Housing for the end of a hoist shaft, four per robot, 4,000 a year. The same part should serve both shafts and both ends.

Origin: the shaft's axis, at the housing's outer face.
- Bearing 6003 (35 mm outside, 10 mm wide), flush with the outer face, where a screw-on cup keeps it in. The cup needs M4 threads at ±21 mm across, 19 mm up.
- The 20 mm shaft passes inward. A pulley turns 20 mm inboard of the outer face.
- The deck, 4 mm sheet, is 66 mm below. Its M6 screws come up at ±17 mm, 8 mm inboard.
- A strut between the two shafts lies 26 mm below the axis, 8 mm inboard. At one housing its 6.4 mm spigot, 5 mm long, enters from the side. At the other an M6 jack screw passes right through and pushes on the strut.

Belts pull toward the other shaft with up to 800 N; a tape pulls down with 200 N.

Belt pull is the main load. At 66 mm above thin sheet it would put 53 N m into the deck, so the strut's seat must be part of the housing. With the strut 26 mm below the axis, about 21 N m remains.

I saw it from aluminium flat bar, 56 × 94 × 16 mm, and machine it. Sixteen millimetres hold the 10 mm bearing seat plus a 6 mm lip, and leave 4 mm to the pulley. The lip's 29 mm opening lets the shaft through and backs the outer ring by 3 mm.

One cross hole does both strut jobs. It is 6.6 mm wide for 18 mm from each side, which takes the spigot, and its middle 20 mm are tapped M6 for the jack screw. So one part serves everywhere. The hole passes 5.5 mm under the bearing seat.

The foot has two M6 threads 16 mm deep at ±17 mm, and the outer face two M4 threads for the cup.

CAD program (OpenSCAD, mm):

```openscad
// Bearing housing. The cross hole takes the strut's spigot from either side, or the jack screw in its tapped middle.
// Here the origin is the shaft's axis at the inner face; Y points up and Z outward, so the brief's outer face is at z = 16.

$fn = 96;
eps = 0.01;

DECK_Z = 470;
DECK_T = 4;
DECK_TOP = DECK_Z + DECK_T;
SHAFT_Z = 540;
HOIST_BEARING = [17, 35, 10];  // 6003
HOUSING_SIZE = [56, 94, 16];
HOUSING_SCREW = 17;
HOUSING_LIP_D = 29;
SHROUD_SCREWS = [[-21, 19], [21, 19]];
STRUT_DROP = 26;
JACK_THREAD = 20;
PITCH = [[4, 0.7], [6, 1]];
CLEARANCE = [[6, 6.6]];

JACK_RELIEF = (HOUSING_SIZE[0] - JACK_THREAD) / 2;
HOUSING_DROP = SHAFT_Z - DECK_TOP;
HOUSING_BORE = HOIST_BEARING[1] + 0.012;  // H7; the screw-on cup, or shroud, keeps the outer ring in

width = HOUSING_SIZE[0];
height = HOUSING_SIZE[1];
t = HOUSING_SIZE[2];
r = HOUSING_BORE / 2;
floor_z = t - HOIST_BEARING[2];

// A blind thread is drilled four pitches deeper.
function drill_depth(m, depth) = depth + 4 * lookup(m, PITCH);

// Blind tapped hole from the origin along +Z. Threads are plain, at their major diameter.
module blind_tapped(m, depth) {
    core = (m - lookup(m, PITCH)) / 2;
    end = drill_depth(m, depth);
    rotate_extrude()
        polygon([
            [0, -eps], [m / 2, -eps], [m / 2, depth],
            [core, depth], [core, end], [0, end + 0.6 * core]
        ]);
}

// Bearing seat, with its lip at the inner face and a chamfered mouth
module bearing_bore() {
    rotate_extrude()
        polygon([
            [0, -eps], [HOUSING_LIP_D / 2, -eps], [HOUSING_LIP_D / 2, floor_z],
            [r, floor_z], [r, t - 0.5], [r + 0.5, t], [r + 0.5, t + eps], [0, t + eps]
        ]);
}

// Clearance from either side, tapped in the middle
module cross_hole() {
    translate([0, -STRUT_DROP, t / 2]) {
        for (side = [-1, 1])
            rotate([0, side * 90, 0])
                translate([0, 0, JACK_THREAD / 2])
                    cylinder(d = lookup(6, CLEARANCE), h = JACK_RELIEF + eps);
        rotate([0, 90, 0])
            cylinder(d = 6, h = JACK_THREAD + 2 * eps, center = true);
    }
}

module housing_holes() {
    for (side = [-1, 1])
        translate([side * HOUSING_SCREW, -HOUSING_DROP, t / 2])
            rotate([-90, 0, 0])
                blind_tapped(6, 16);
    for (p = SHROUD_SCREWS)
        translate([p[0], p[1], t])
            rotate([180, 0, 0])
                blind_tapped(4, 10);
}

difference() {
    translate([-width / 2, -HOUSING_DROP, 0])
        cube(HOUSING_SIZE);
    bearing_bore();
    cross_hole();
    housing_holes();
}
```
